This link joins shoulder and elbow of a robot that carries 40 kg, and holds the two joint axes parallel, 1,095 mm apart. From the shoulder reducer's output face as datum, the elbow reducer's face lies 30 mm further out. The first is 222 mm round with 21 M12 threads on a 192 mm circle, in three groups at 12.5° pitch; the second is 160 mm round with 15 M12 on 128 mm, in three groups at 18.5°. They stand 8 mm and 7 mm proud of the reducers' cases. At each joint one group points at the other joint, with a 6 mm dowel opposite.

Stop buffers meet the link's edges 134 mm either side of its centreline, 180 mm (front) and 215 mm (rear) above the shoulder axis, and 109 mm either side, 140 mm below the elbow axis. The drives peak at 9 kN m at the shoulder and 4 kN m at the elbow. A 30 mm cable bundle climbs the outer side, in coolant spray. Its two clamps sit 135 mm and 950 mm above the shoulder axis, each on two M6 screws 74 mm apart; at the upper one the bundle leans 50° forward. A tie mount between them takes an M5 screw. Six M8 threads outside are for added equipment. Notches on the robot's frame, 159 mm above the shoulder axis, and on the elbow housing, 130 mm from the elbow axis and 35° forward of the line to the shoulder, mark the joints' zeros, and the link needs a notch to meet each. We need 1,500 a year.

Nine kilonewton-metres over a metre of length asks for a box section. I cast it in ductile iron on one core, with 8 mm walls, 272 mm wide at the shoulder and 210 mm at the elbow. Above the shoulder hub the peak gives about 25 N/mm², so stiffness matters more than strength.

The side walls are thicker behind the shoulder stops. At 180 mm from the axis the peak presses 9 / 0.18 = 50 kN on one of them. Taken as a built-in strip 115 mm across and 120 mm long, 8 mm of iron would see 50,000 × 115 / 8 / (120 × 8² / 6) = 560 N/mm², and it yields near 300. So from 120 to 275 mm above the shoulder axis both side walls grow inward, to 18 mm in the middle and about 16 mm near their edges, which brings this down to 111 N/mm² in the middle and 140 N/mm² at the edges. The 8 mm walls beside them can't hold those edges fully, but even with edges free to turn the stress in the middle only doubles, to 222 N/mm².

The 21 M12 of grade 12.9, at about 65 kN each and a friction of 0.12, hold 21 × 65 × 0.12 × 0.096 = 15.7 kN m. Two groups of screws at each joint lie in a sunken arc outside. The third lies under the box, so an oval window lets the key in: about 150 × 50 mm below and 100 × 40 mm above. Coolant enters there too, and with the arm upright over a litre would stand in the shoulder hub below the window. A 12 mm drain hole through the outer wall, on the centreline and 50 mm below the shoulder axis, lets out all but about 0.03 litre.

The casting is stress-relieved. Both seats, 6 mm deep, are then bored in one clamping, which keeps the axes parallel. The dowels stand in slots, because the seats already centre the arm. Two milled seats outside take cable clamps.

The model, in build123d:

```python
"""Lower arm.

The origin lies on the shoulder axis, in the robot's middle plane; x runs forward, y to the left and z up to the elbow.
The shoulder reducer's output face lies at y = -70, and the arm's outer side faces -y.
"""

from functools import cache
from math import cos, radians, sin, sqrt, tan
from types import SimpleNamespace as Sizes
from build123d import *

LOWER_ARM = 1095
STOCK = 3  # on cast faces that are machined
DRAFT = 1.5
SLOPE = tan(radians(DRAFT))
LEAD_IN, EDGE_BREAK = 0.5, 0.4
MARK_DEPTH, MARK_3_ANGLE = 1.5, -35  # V-notches that meet at the zero of each axis
DOWEL_D, DOWEL_FLOAT = 6, 0.5  # a dowel that only clocks a piece stands in a slot, with this much room each way
GASKET_T = 1
PITCH = {3: 0.5, 4: 0.7, 5: 0.8, 6: 1, 8: 1.25, 10: 1.5, 12: 1.75, 16: 2}
TAP_DRILL = {3: 2.5, 4: 3.3, 5: 4.2, 6: 5, 8: 6.8, 10: 8.5, 12: 10.2, 16: 14}
CLEAR = {3: 3.4, 4: 4.5, 5: 5.5, 6: 6.6, 8: 9, 10: 11, 12: 13, 16: 17.5}
UP = (0, 0, 1)
LEFT = (0, 1, 0)
RIGHT = (0, -1, 0)
FRONT = (1, 0, 0)
BULKHEAD_X = -200
ENTRY_AT = (0, 92)
SHELF_REACH = 60  # for a cable clamp in the robot's base, not on this arm
BARREL_2_R = 160
DAMPERS = {2: Sizes(length=60, width=44, y=-116, edge=134, levers=(215, 180)), 3: Sizes(length=56, width=28, y=-111, edge=109, levers=(140, 140))}
ARM_PILOT = 6  # depth of the lower arm's seats on the reducers
ARM_PARTING = -118
ARM_WALL = 8
ARM_ROWS = [(-136, 136, -76, -150, 10, 14), (-70, 136, -74, -178, 12, 26), (0, 136, -73, -192, 14, 36), (150, 134, -73, -204, 20, 42),
            (450, 126, -86, -210, 22, 42), (700, 117, -96, -210, 18, 40), (900, 110, -98, -207, 16, 38), (1000, 106, -102, -192, 12, 34),
            (1095, 105, -103, -160, 10, 18), (1150, 105, -103, -143, 9, 12), (1200, 105, -104, -134, 8, 8)]
HUB_2 = Sizes(z=0, r=136, face=-70, floor=-117, trough=33, toward=90, window=(76, 26), window_at=81)
HUB_3 = Sizes(z=LOWER_ARM, r=105, face=-100, floor=-120, trough=36, toward=-90, window=(52, 20), window_at=-55)
ARM_BOSSES = [(x, z) for x in (-62, 62) for z in (215, 505, 815)]
ARM_BOSS_Y, ARM_PEEP_HOLE, ARM_TIE, ARM_DRAIN = -213, (10, 1108), (-22, 490), (0, -50)
ARM_STOP_WALL = [(136, 72, 0), (116, 120, 40), (113, 275, 40), (136, 335, 0)]  # x, z and radius of the iron added inside each side wall, behind the stops of axis 2
BARREL_3_R = 127
REDUCERS = {
    1: Sizes(name="hollow cycloidal reducer, 37.5 to 1, 1960 N m", ratio=37.5, flange=(310, 0, 70), case=(270, -15, 70), out=(236, -14, 80), grip=59, pcd=290, count=16, first=19.25, m=10, out_m=12, out_pcd=190, out_group=(6, 16, -30), kg=(17, 22, 2)),
    2: Sizes(name="cycloidal reducer, 185 to 1, 3720 N m", ratio=185, flange=(295, 0, 24), case=(250, -58, 52), out=(222, -56, 60), grip=24, pcd=272, count=24, first=7.5, m=12, out_m=12, out_pcd=192, out_group=(7, 12.5, 90), kg=(14, 27, 0.6)),
    3: Sizes(name="cycloidal reducer, 156 to 1, 1600 N m", ratio=156, flange=(238, 0, 18), case=(190, -44, 43), out=(160, -42, 50), grip=18, pcd=214, count=18, first=0, m=10, out_m=12, out_pcd=128, out_group=(5, 18.5, -90), kg=(8, 13, 0.6)),
    5: Sizes(name="cycloidal reducer, 41 to 1, 245 N m", ratio=41, flange=(133, -6, 0), case=(110, -6, 33), out=(92, -6, 37), grip=6, pcd=123, count=12, first=15, m=5, out_m=8, out_pcd=70, out_group=(2, 26, 60), kg=(1.2, 2, 0.12)),
    6: Sizes(name="cycloidal reducer, 59 to 1, 100 N m", ratio=59, flange=(104, 0, 8), case=(80, -20, 20), out=(66, -19, 25), grip=8, pcd=92, count=8, first=22.5, m=5, out_m=6, out_pcd=46, out_group=(2, 60, 0), kg=(0.8, 1.1, 0.1)),
}
BLOCK = 46
SADDLE_SCREWS = [(-37, 0), (37, 0)]


def seat(way, x=0, y=0, z=0):
    """A work plane at a point, facing one of the six ways."""
    return Plane((x, y, z), x_dir=LEFT if way[0] else FRONT, z_dir=way)


def polar(r, angle, centre=(0, 0)):
    return centre[0] + r * cos(radians(angle)), centre[1] + r * sin(radians(angle))


def groups(pcd, count, pitch, first):
    """Three groups of holes, as between the cranks of a cycloidal reducer."""
    return [polar(pcd / 2, first + 120 * g + pitch * (k - (count - 1) / 2)) for g in range(3) for k in range(count)]


def flip(points):
    """The same points, seen from the other side."""
    return [(u, -v, *rest) for u, v, *rest in points]


def oblong(u0, u1, v0, v1, r):
    return [(u0, v0, r), (u1, v0, r), (u1, v1, r), (u0, v1, r)]


def corner_arcs(corners):
    """Start, middle and end of the arc at each corner (u, v, radius) of a closed outline."""
    points = [Vector(c[0], c[1]) for c in corners]
    for k, (corner, p) in enumerate(zip(corners, points)):
        r = corner[2] if len(corner) > 2 else 0
        a, b = (points[k - 1] - p).normalized(), (points[(k + 1) % len(points)] - p).normalized()
        half = radians(a.get_angle(b)) / 2
        yield (p + a * r / tan(half), p + (a + b).normalized() * (r / sin(half) - r), p + b * r / tan(half)) if r else (p, None, p)


def outline(corners):
    """The face inside corners (u, v, radius)."""
    arcs, edges = list(corner_arcs(corners)), []
    for (start, middle, end), following in zip(arcs, arcs[1:] + arcs[:1]):
        if middle is not None:
            edges.append(Edge.make_three_point_arc(start, middle, end))
        if (following[0] - end).length > 1e-6:
            edges.append(Edge.make_line(end, following[0]))
    face = Face(Wire(edges))
    return face if face.normal_at().Z > 0 else outline(corners[::-1])


def grown(corners, by):
    """The outline moved outward by a distance."""
    points = [Vector(c[0], c[1]) for c in corners]
    hand = 1 if sum(a.cross(b).Z for a, b in zip(points, points[1:] + points[:1])) > 0 else -1
    out = []
    for k, (corner, p) in enumerate(zip(corners, points)):
        a, b = (p - points[k - 1]).normalized(), (points[(k + 1) % len(points)] - p).normalized()
        q = p + Vector(a.Y + b.Y, -a.X - b.X) * (hand * by / (1 + a.dot(b)))
        r = corner[2] if len(corner) > 2 else 0
        out.append((q.X, q.Y, max(r + (by if hand * a.cross(b).Z > 0 else -by), 0.5) if r else 0))
    return out


def prism(plane, corners, height, mode=Mode.ADD):
    return extrude(plane * outline(corners), height, dir=plane.z_dir, mode=mode)


def lofted(plane, sections, mode=Mode.ADD, ruled=True):
    """A body through outlines at heights above a plane."""
    return add(Solid.make_loft([plane.offset(height) * outline(corners).outer_wire() for height, corners in sections], ruled), mode=mode)


def drafted(plane, corners, *heights, mode=Mode.ADD):
    """An outline drawn from the parting plane to one side or both, with draft."""
    return lofted(plane, [(h, grown(corners, -abs(h) * SLOPE)) for h in sorted((0, *heights))], mode)


def revolved(plane, corners, mode=Mode.ADD, at=(0, 0)):
    """Corners (radius, height, corner radius) turned about the plane's normal."""
    origin = plane.from_local_coords(at)
    return revolve(Plane(origin, x_dir=plane.x_dir, z_dir=-plane.y_dir) * outline(corners), Axis(origin, plane.z_dir), mode=mode)


def bosses(plane, points, d, depth, mode=Mode.ADD, edge=2, draft=2):
    """Round cast bosses that end on the plane and widen below it."""
    for at in points:
        revolved(plane, [(0, -depth), (d / 2 + depth * tan(radians(draft)), -depth), (d / 2, 0, edge), (0, 0)], mode, at)


def eased(rows, x):
    """The row at x on smooth curves through the given rows."""
    k = max(i for i in range(len(rows) - 1) if i == 0 or rows[i][0] <= x)
    h = rows[k + 1][0] - rows[k][0]
    t = (x - rows[k][0]) / h

    def rate(i, j):
        p, q = ((rows[n + 1][j] - rows[n][j]) / (rows[n + 1][0] - rows[n][0]) for n in (max(i - 1, 0), min(i, len(rows) - 2)))
        return 2 * p * q / (p + q) if p * q > 0 else 0

    return [(1 + 2 * t) * (1 - t) ** 2 * rows[k][j] + t * (1 - t) ** 2 * h * rate(k, j) + t * t * (3 - 2 * t) * rows[k + 1][j] + t * t * (t - 1) * h * rate(k + 1, j)
            for j in range(1, len(rows[0]))]


def shifted(points, by):
    return [(u + by[0], v + by[1], *rest) for u, v, *rest in points]


def sink(plane, points, corners):
    """Takes a turned form away at each point."""
    form = revolved(Plane.XY, corners, Mode.PRIVATE).solid()
    add([plane.location * Pos(*at) * form for at in points], mode=Mode.SUBTRACT)


FEATURES = []


def feature(kind, name, plane=Plane.XY, **sizes):
    FEATURES.append(Sizes(kind=kind, name=name, plane=plane, **sizes))


def pocketed(name, plane, corners, above):
    feature("pocket", name, plane, corners=corners, above=above)
    prism(plane, corners, above, Mode.SUBTRACT)


def bored(name, plane, d, depth, at=(0, 0), above=0, cored=0, island=0, fit=False):
    """A round seat. One that fits is finished, with a lead-in; an island is a spigot left standing."""
    feature("bore", name, plane, d=d, depth=depth, at=at, above=above, cored=cored, island=island, fit=fit)
    wall = [(d / 2, -LEAD_IN), (d / 2 + LEAD_IN, 0)] if fit and not above else [(d / 2, above)]
    spigot = [(island / 2 - LEAD_IN, above), (island / 2, above - LEAD_IN)] if island else [(0, above)]
    sink(plane, [at], [(island / 2, -depth), (d / 2, -depth), *wall, *spigot])


def chamfered(name, plane):
    """The edges round the cut faces in a plane are broken, and drawn so."""
    rims = [face.outer_wire() for face in faces().filter_by(plane) if abs(plane.to_local_coords(face.center()).Z) < 0.01]
    feature("rims", name, plane, rims=rims)
    chamfer([edge for rim in rims for edge in rim.edges()], EDGE_BREAK)


def drill_point(d):
    return d / 2 * tan(radians(20))


def drilled(name, plane, points, d, depth, above=0, reamed=False):
    pilot = d - reamed * (0.2 if d <= 13 else 0.5)
    feature("ream" if reamed else "drill", name, plane, points=points, d=d, depth=depth, above=above, pilot=pilot)
    rest = [(pilot / 2, -depth - 1), (pilot / 2, -depth)] if reamed else []
    sink(plane, points, [(0, -depth - reamed - drill_point(pilot)), *rest, (d / 2, -depth), (d / 2, above), (0, above)])


def tapped(name, plane, points, m, depth, pitch=None, drill_to=None, through=False):
    pilot = m - pitch if pitch else TAP_DRILL[m]
    pitch = pitch or PITCH[m]
    drill_to = drill_to or depth + 3 * pitch
    feature("tap", name, plane, points=points, m=m, depth=depth, pitch=pitch, pilot=pilot, drill_to=drill_to, through=through)
    depth += 2.5 * pitch * through
    sink(plane, points, [(0, -drill_to - drill_point(pilot)), (pilot / 2, -drill_to), (pilot / 2, -depth), (m / 2, -depth), (m / 2, 0), (0, 0)])


def spotted(name, plane, points, d, above):
    """Flat seats for screw heads, down to the plane."""
    feature("spot", name, plane, points=points, d=d, above=above)
    sink(plane, points, oblong(0, d / 2, 0, above, 0))


def zero_mark(axis, plane, start, end):
    feature("notch", f"zero mark of axis {axis}", plane, points=[start, end], depth=MARK_DEPTH)
    a, b = (plane.from_local_coords(p) for p in (start, end))
    lofted(Plane(a, x_dir=b - a, z_dir=plane.z_dir), [(r - MARK_DEPTH, oblong(-r, (b - a).length + r, -r, r, r)) for r in (0.1, MARK_DEPTH + 2)], Mode.SUBTRACT)


def dowel_slot(plane, points, depth=9, toward=(0, 0)):
    """As wide as the dowel, and long toward the pilot or the other dowel that centres the piece."""
    for at in map(Vector, points):
        along, r = (at - Vector(toward)).normalized(), DOWEL_D / 2
        corners = [(*tuple(at + along * u + Vector(-along.Y, along.X) * v)[:2], r) for u, v, _ in oblong(-r - DOWEL_FLOAT, r + DOWEL_FLOAT, -r, r, r)]
        feature("slot", "slot of a dowel", plane, corners=corners, width=DOWEL_D, depth=depth)
        prism(plane.offset(-depth), corners, depth, Mode.SUBTRACT)


def clamp_seat(name):
    pocketed("seat of a cable clamp", CLAMPS[name], oblong(-52, 52, -16, 16, 11), 6)
    tapped("screws of a cable clamp", CLAMPS[name], SADDLE_SCREWS, 6, 10)


def clamp_plane(way, x, y, z, turn=0):
    """A cable clamp's seat; the cables run along its y."""
    plane = seat(way, x, y, z)
    return Plane(plane.origin, x_dir=plane.x_dir * cos(radians(turn)) + plane.y_dir * sin(radians(turn)), z_dir=way)


def output_holes(axis):
    return groups(REDUCERS[axis].out_pcd, *REDUCERS[axis].out_group)


def output_dowel(axis):
    """Between two groups of screws."""
    return [polar(REDUCERS[axis].out_pcd / 2, REDUCERS[axis].out_group[2] + 180)]


CLAMPS = {"base": clamp_plane(UP, BULKHEAD_X - GASKET_T + SHELF_REACH, 0, ENTRY_AT[1] - (BLOCK - 1) / 2, -90), "window": clamp_plane(UP, -25, 116, 425), "case": clamp_plane(LEFT, -178, 102, 284),
          "drum": clamp_plane(RIGHT, 22, -160, 274, -82), "shoulder": clamp_plane(RIGHT, 0, ARM_BOSS_Y, 135), "arm": clamp_plane(RIGHT, 4, ARM_BOSS_Y, 950, -50),
          "elbow": clamp_plane(FRONT, 170, 0, -154, -90), "side": clamp_plane(LEFT, -8, 158, -40, 90)}


def clamp_pad(plane, depth):
    lofted(plane, [(h, oblong(-46 - w, 46 + w, -12 - w, 12 + w, 6 + w)) for h, w in ((-depth, 1 + depth * SLOPE), (2, 0))])


def arm_section(z, wall=0):
    half, inner, outer, r_in, r_out = eased(ARM_ROWS, z)
    beyond = max(-z, z - LOWER_ARM, 0)
    half = sqrt((half - wall) ** 2 - beyond ** 2)
    inner, outer = inner - wall, outer + wall
    a, b = (half - abs(y - ARM_PARTING) * 2 * SLOPE for y in (inner, outer))
    r_in, r_out = min(max(r_in - wall, 3), 0.6 * a), min(max(r_out - wall, 3), 0.6 * b)
    return [(-b, outer, r_out), (b, outer, r_out), (half, ARM_PARTING, 0), (a, inner, r_in), (-a, inner, r_in), (-half, ARM_PARTING, 0)]


@cache
def lower_arm_outside():
    turns = (83, 73, 62, 50, 37, 24, 11)
    heights = [*(-HUB_2.r * sin(radians(t)) for t in turns), 5, 45, 100, *range(170, 1000, 90), 1020, 1065, LOWER_ARM, *(LOWER_ARM + HUB_3.r * sin(radians(t)) for t in turns[::-1])]
    with BuildPart() as arm:
        lofted(Plane.XY, [(z, arm_section(z)) for z in heights], ruled=False)
        for hub in (HUB_2, HUB_3):
            bosses(seat(LEFT, y=hub.face + ARM_PILOT + STOCK, z=hub.z), [(0, 0)], 2 * hub.r - 30, 23)
        size = DAMPERS[3]
        for side, lever in zip((-1, 1), size.levers):  # flats that meet the dampers of axis 3
            drafted(seat(LEFT, side * (size.edge - 9), ARM_PARTING, LOWER_ARM - lever), oblong(-9, 9, -size.length / 2, size.length / 2, 3), -8, 17)
        bosses(seat(RIGHT, y=ARM_BOSS_Y - 2), [*ARM_BOSSES, ARM_TIE], 22, 16, draft=20)
        clamp_pad(CLAMPS["shoulder"], 18)
        clamp_pad(CLAMPS["arm"], 26)
    return arm.part


def trough(hub, axis, wall=0):
    """The sunken arc in which two groups of a hub's screws lie."""
    with BuildPart() as arc:
        for y, flare in ((hub.floor - 2 + 2 * wall, 0), (-225, 8)):
            with BuildSketch(seat(RIGHT, y=y, z=hub.z)):
                SlotArc(Edge.make_circle(REDUCERS[axis].out_pcd / 2 + 1, start_angle=hub.toward + 74, end_angle=hub.toward + 286), hub.trough - 5 + 2 * wall + flare)
        loft(ruled=True)
    return arc.part


@cache
def lower_arm_room():
    with BuildPart() as room:
        lofted(Plane.XY, [(z, arm_section(z, ARM_WALL)) for z in (-60, -25, 20, 90, *range(170, 1000, 90), 1030, 1080, 1124)], ruled=False)
        for side in (-1, 1):  # thicker side walls behind the shoulder's stops
            prism(seat(RIGHT, y=-50), [(side * x, z, r) for x, z, r in ARM_STOP_WALL], 170, Mode.SUBTRACT)
        for hub, axis in ((HUB_2, 2), (HUB_3, 3)):
            plane = seat(RIGHT, y=hub.floor - 2, z=hub.z)
            r, web = REDUCERS[axis].out_pcd / 2, hub.floor - hub.face + 10
            revolved(plane, [(0, -60), (r + 18, -60), (r + 16, 0, 4), (r - 18, 0, 4), (r - 28, web, 6), (0, web)], Mode.SUBTRACT)
            for side in (-1, 1):
                prism(plane.offset(-60), shifted(oblong(-50, 50, -50, 50, 22), (side * (REDUCERS[axis].out_pcd / 2 + 25), 0)), 170, Mode.SUBTRACT)
            add(trough(hub, axis, ARM_WALL), mode=Mode.SUBTRACT)
        add(room.solids().sort_by(SortBy.VOLUME)[-1], mode=Mode.REPLACE)
        for hub in (HUB_2, HUB_3):  # oval windows over the third group of screws
            for y, shrink in ((hub.floor - 21, -1), (-250, 2)):
                with BuildSketch(seat(RIGHT, y=y, z=hub.z + hub.window_at)):
                    Ellipse(hub.window[0] - shrink, hub.window[1] - shrink)
            loft(ruled=True)
        for z in (330, 700):  # core openings on the inner side
            drafted(seat(LEFT, y=ARM_PARTING - 10, z=z), oblong(-30, 30, -45, 45, 29), 80)
    return room.part


@cache
def lower_arm_pattern():
    with BuildPart() as arm:
        add(lower_arm_outside())
        add([trough(HUB_2, 2), trough(HUB_3, 3)], mode=Mode.SUBTRACT)
    return arm.part


outer = seat(RIGHT, y=ARM_BOSS_Y)
with BuildPart() as arm:
    add(lower_arm_pattern())
    add(lower_arm_room(), mode=Mode.SUBTRACT)
    for hub, axis in ((HUB_2, 2), (HUB_3, 3)):
        rim = seat(LEFT, y=hub.face + ARM_PILOT, z=hub.z)
        bored(f"rim at axis {axis}", rim, 2 * hub.r - 26, 0, above=2 * STOCK)
        bored(f"seat of reducer {axis}", rim, REDUCERS[axis].out[0], ARM_PILOT, fit=True)
        dowel_slot(rim.offset(-ARM_PILOT), flip(output_dowel(axis)))
    for axis, hub, angle, r in ((2, HUB_2, 0, BARREL_2_R + 8), (3, HUB_3, MARK_3_ANGLE, -BARREL_3_R - 12)):
        inner = eased(ARM_ROWS, hub.z + r * cos(radians(angle)))[1]
        zero_mark(axis, Plane(Pos(0, 0, hub.z) * Rot(0, angle, 0) * seat(LEFT, y=inner, z=r).location), (0, -12), (0, 12))
    for hub, axis in ((HUB_2, 2), (HUB_3, 3)):
        floor = seat(RIGHT, y=hub.floor, z=hub.z)
        spotted(f"screw seats at axis {axis}", floor, output_holes(axis), 19, hub.floor - ARM_BOSS_Y)
        drilled(f"screws of reducer {axis}", floor, output_holes(axis), CLEAR[12], hub.face - hub.floor + 1)
    spotted("equipment bosses", outer, [*ARM_BOSSES, ARM_TIE], 26, 3)
    tapped("equipment bosses", outer, ARM_BOSSES, 8, 16, through=True)
    tapped("tie mount", outer, [ARM_TIE], 5, 16, through=True)
    drilled("peep hole", seat(RIGHT, y=-160), [ARM_PEEP_HOLE], 16, 18, above=4)
    drilled("drain hole", seat(RIGHT, y=-186), [ARM_DRAIN], 12, 16, above=4)  # it empties the shoulder hub of coolant
    clamp_seat("shoulder")
    clamp_seat("arm")
    chamfered("bosses and clamp seats", outer)

result = arm.part
```
